A pair of mitre gears runs in grease inside a housing with an open front, and needs a lid that keeps the grease in and lets more be added without taking it off. Measured from the crossing of the gears' axes, with x away from the motor and z up, the opening spans x −33 to 18 and z −19 to 19, and continues up to z = 34 between x −14 and 18. The flat face around it lies 29 mm in front of the axes. It ends at x −41 and 23 and at z −29 and 50.5, but at z = 28 where x is below −17. M3 threads lie at (−24, 22.5), (−24, −23.5), (17, −23.5) and (17, 37). The teeth mesh around (−11, 11). The grease nipple has an M4 thread 3 mm long. There is no pressure inside; make 120 a year.

A flat plate is enough, since nothing presses on it. Its thickness comes from the nipple: an M4 thread 3 mm long wants 3 mm of metal, and thinner sheet would need a boss or a nut inside, near the gears. With 3 mm the nipple screws straight into the plate at (−11, 11), in line with the mesh. Grease pressed through it doesn't get there, though: the mesh lies 29 mm behind the plate, across an open space, and the grease drops to the housing's floor. So the nipple serves only to close its hole. To grease the gears, switch the drive off, unscrew the nipple and lay the grease on the teeth through the hole with a blunt needle, 2 mm thick and at least 40 mm long, turning the gears by hand between dabs. The cover stays on.

The outline is L-shaped, like the opening. It stays 1 mm inside the housing's outer edges at the sides and the bottom, and overlaps the opening by 3 mm at its narrowest, beside the upward neck. Corners are rounded to 3 mm.

I laser-cut it from 5052 sheet, drill the holes in a jig so that they meet the housing's threads, tap the one for the nipple, then tumble and chromate it. Four button-head screws hold it.

The part in build123d (millimetres):

```python
"""Gear cover. x and z are measured from the crossing of the gears' axes; y = 0 is the cover's back, which lies on the housing's face."""

from dataclasses import dataclass
from math import radians, tan
from build123d import *

Y = Vector(0, 1, 0)
PITCH = {2.5: 0.45, 3: 0.5, 4: 0.7, 5: 0.8, 8: 1, 12: 1}  # M8 and M12 are fine threads
CLEAR = {2.5: 2.9, 3: 3.4, 4: 4.5, 5: 5.5}
SUNK = 0.2  # countersunk heads lie this far under the face
DRILL_POINT = 140


@dataclass
class Holes:
    """Like holes in one piece: where they enter, the way in, their diameter and depth."""
    name: str
    at: list
    way: Vector
    d: float
    depth: float
    kind: str = "drilled"  # or tapped, reamed, slotted
    blind: float = 0  # how much further the drill goes in a blind hole
    mouth: float = 0  # diameter of a 90 degree countersink
    counterbore: tuple = (0, 0)  # diameter, depth
    slide: Vector = None  # of a slot, from the centre of one end to that of the other

    @property
    def core(self):
        if self.kind == "reamed":
            return round(self.d - 0.2, 1)
        return self.d - PITCH[self.d] if self.kind == "tapped" else self.d

    @property
    def point(self):
        return self.core / 2 / tan(radians(DRILL_POINT / 2))

    def seats(self, place=Location(), proud=0):
        """Where the screws or pins of these holes bear, with z pointing out."""
        down = self.counterbore[1] + (SUNK if self.mouth and self.kind == "drilled" else 0) - proud
        return [place * Plane(Vector(p) + self.way * down, z_dir=-self.way).location for p in self.at]

    def exits(self, place, other=Location()):
        """Where the holes come out, in the coordinates of the piece that lies behind them."""
        return [(other.inverse() * place * Pos(Vector(p) + self.way * self.depth)).position for p in self.at]

    def threads(self):
        return [thread(False, self.d, Vector(p) + self.way * self.counterbore[1], Vector(p) + self.way * self.depth) for p in self.at]


def clearance(name, at, way, screw, depth, **more):
    return Holes(name, at, way, CLEAR[screw], depth, **more)


def tapped(name, at, way, screw, depth, blind=3, **more):
    """blind: pitches of drilled hole under the thread; 0 for a hole that goes through."""
    return Holes(name, at, way, screw, depth, "tapped", blind * PITCH[screw], **more)


def thread(male, d, start, end):
    return {"male": male, "d": d, "pitch": PITCH[d], "from": list(start), "to": list(end)}


SPINE_T = 12
AXIS_Y = 41
MOTOR_FACE_X = -31
SCREW_X = 10
HOUSING_X, HOUSING_HALF = (MOTOR_FACE_X - SCREW_X, 23), AXIS_Y - SPINE_T
HOUSING_NOTCH = (-17, 28)
COVER_T, COVER_INSET, COVER_TOP, COVER_R, MESH_AT = 3, 1, 42, 3, 11
COVER_HOLES = clearance("cover screws", [(x, COVER_T, z) for x, z in ((-24, 22.5), (-24, -23.5), (17, -23.5), (17, 37))], -Y, 3, COVER_T)
COVER_NIPPLE = tapped("grease nipple", [(-MESH_AT, COVER_T, MESH_AT)], -Y, 4, COVER_T, blind=0)


def turned(profile):
    """A solid of revolution about z from its (radius, z) corners."""
    with BuildPart() as part:
        with BuildSketch(Plane.XZ):
            Polygon(*profile, align=None)
        revolve(axis=Axis.Z)
    return part.part


def drill(*groups):
    """Cuts groups of holes from the piece being built."""
    for g in groups:
        if g.slide:
            for width, depth in [(g.d, g.depth), g.counterbore][:2 if g.counterbore[0] else 1]:
                with BuildSketch(*[Plane(p, x_dir=g.slide, z_dir=g.way) for p in g.at]) as slots:
                    SlotCenterToCenter(g.slide.length, width)
                extrude(slots.sketch, amount=depth, dir=g.way, mode=Mode.SUBTRACT)
            continue
        r, (bore_d, bore_depth) = g.d / 2, g.counterbore
        mouth = [(g.mouth / 2, 0), (r, r - g.mouth / 2)] if g.mouth else [(bore_d / 2, 0), (bore_d / 2, -bore_depth), (r, -bore_depth)] if bore_d else [(r, 0)]
        bottom = -g.depth - g.blind
        end = [(g.core / 2, -g.depth), (g.core / 2, bottom), (0, bottom - g.point)] if g.blind else [(0, -g.depth)]
        tool = turned([(0, 0), *mouth, (r, -g.depth), *end])
        with Locations(*[Plane(p, z_dir=-g.way).location for p in g.at]):
            add(tool, mode=Mode.SUBTRACT)


def span(xs, ys, radius=0, mode=Mode.ADD):
    """A rectangle between two x and two y, in the sketch being drawn."""
    with Locations((sum(xs) / 2, sum(ys) / 2)):
        size = abs(xs[1] - xs[0]), abs(ys[1] - ys[0])
        return RectangleRounded(*size, radius, mode=mode) if radius else Rectangle(*size, mode=mode)


def at_y(y):
    """The plane of x and z at that y."""
    return Plane.XZ.offset(-y)


low, right = COVER_INSET - HOUSING_HALF, HOUSING_X[1] - COVER_INSET
with BuildPart() as part:
    with BuildSketch(at_y(0)) as outline:
        span((HOUSING_X[0] + COVER_INSET, right), (low, HOUSING_NOTCH[1]))
        span((HOUSING_NOTCH[0], right), (low, COVER_TOP))
        fillet(outline.vertices(), COVER_R)
    extrude(amount=COVER_T, dir=Y)
    drill(COVER_HOLES, COVER_NIPPLE)

result = part.part
```
